This is the upright web of the last cross beam under each end of a rail cart's deck. Work from the rail head and the centre line.

It's welded between two girders whose facing sides are at ±605. A 150 × 20 mm flange lies on top, underside at 610, welded to the deck. It ends at ±555, where the girders' own top flanges begin at the same height. A cable conduit, 42.4 mm outside, passes through at 530 left, 525 high, and is threaded in lengthwise during welding. At the front, two posts are welded to the web's face at ±315, and each pulls down with up to 6 kN.

Spread deck load brings up to 50 kN along the length. Use the same piece front and rear. That makes 60 a year.

The worst moment is 50 kN × 1.21 m / 8 plus 6 kN × 0.29 m, or 9.3 kN m. A web 120 mm deep and 20 thick, with the flange above it, has about 96 cm³ at its lower edge. That gives 97 MPa in S235, so no bottom flange is needed.

The web is plasma-cut, 1,210 mm long, and spans 490 to 610. Its 120 mm depth also gives the posts a proper length of weld.

Both top corners are cut back by 15 mm to clear the welds between the girders' sides and their top flanges.

The conduit's hole is 46 mm, 3.6 over the tube, and its centre lies 1.8 mm above the tube's. The tube therefore touches the hole's lower edge, and all the play lies above it. The hole is 75 mm from the end, where bending is small: shear there is 31 kN / (74 × 20) = 21 MPa.

CAD program (FreeCAD, mm):

```python
"""End beam web."""

import FreeCAD as App
import Part
from FreeCAD import Vector

deck_z = 650
wheel_x = 755
box_offset = 140                            # middle of a wheel to each of its bearings
plate_t = 20
under_z = deck_z - plate_t
web_top = under_z - plate_t
fascia = (140, 60, 8)                       # channel: height, flange, wall
fascia_z = under_z - fascia[0]
inner_x = wheel_x - box_offset
bay_x = inner_x - plate_t / 2               # half the room between the girders
conduit_d = 42.4
conduit_x = 530
conduit_z = 525
conduit_hole_d = 46


def outline(*corners):
    """A closed face through corners (x, y)."""
    points = [Vector(x, y, 0) for x, y in corners]
    return Part.Face(Part.makePolygon(points + points[:1]))


def both_sides(corners):
    """The right half of an outline, and its mirror image on the way back."""
    return [*corners, *[(-x, y) for x, y in reversed(corners)]]


def drilled_plate(shape, t, *holes):
    """A face extruded by t, with through holes: (diameter, places) for each size."""
    part = shape.extrude(Vector(0, 0, t))
    for d, places in holes:
        for x, y in places:
            part = part.cut(Part.makeCylinder(d / 2, t + 2, Vector(x, y, -1)))
    return part


bottom = fascia_z

corners = both_sides([(bay_x, bottom), (bay_x, web_top - 15), (bay_x - 15, web_top)])

result = drilled_plate(outline(*corners), plate_t, (conduit_hole_d, [(-conduit_x, conduit_z + (conduit_hole_d - conduit_d) / 2)]))
Part.show(result)
```
